The glass globe of a table clock is 78 mm across and has a 4.5 mm hole at its north pole. A decorative cover is wanted for the polar region.

- It lies close on the glass and reaches at least to the polar circle, 23.5 degrees from the pole.
- A bush with a 4.4 mm spigot and a 6.5 mm flange goes through cover and glass at the pole, and its flange rests on the cover.
- The globe turns once a day on a slender shaft, so the cover should be light.
- It is seen from close by, under a glass dome, and should match gilt metalwork.
- There is no load but its own weight.
- Make 1,000 a year.

A thin shell that follows the glass is the whole job. I spin it from 0.46 mm brass sheet over a former of 39 mm radius, the globe's own. Spinning needs only that former, which suits 1,000 a year better than a pair of press tools.

The rim is 32 mm across on the inside. That is asin(16/39) = 24 degrees from the pole, just past the polar circle. The shell is only 3.4 mm deep, an easy shape to spin.

The hole at the pole is 4.5 mm, the same as in the glass, so the bush's spigot centres both. The cap is gilded and cemented on; with no load on it, it needs no other fastening.

The model, in OpenSCAD:

```openscad
// Polar cap. Hollow side up, with the globe's pole at the origin.

$fn = 192;

GLOBE_R = 39;
CAP_R = 16;
CAP_T = 0.46;
POLE_HOLES = [8, 4.5];
ARC_STEPS = 24;

// Profile point at radius r from the globe's centre, at an angle from the pole.
function on_arc(r, angle) = [r * sin(angle), GLOBE_R - r * cos(angle)];

rim = asin(CAP_R / GLOBE_R);
outer_r = GLOBE_R + CAP_T;

module cap() {
    rotate_extrude()
        polygon(concat(
            [for (i = [0 : ARC_STEPS]) on_arc(GLOBE_R, rim * i / ARC_STEPS)],
            [for (i = [ARC_STEPS : -1 : 0]) on_arc(outer_r, rim * i / ARC_STEPS)]
        ));
}

module pole_hole() {
    cylinder(h = 4 * CAP_T, d = POLE_HOLES[1], center = true);
}

difference() {
    cap();
    pole_hole();
}
```
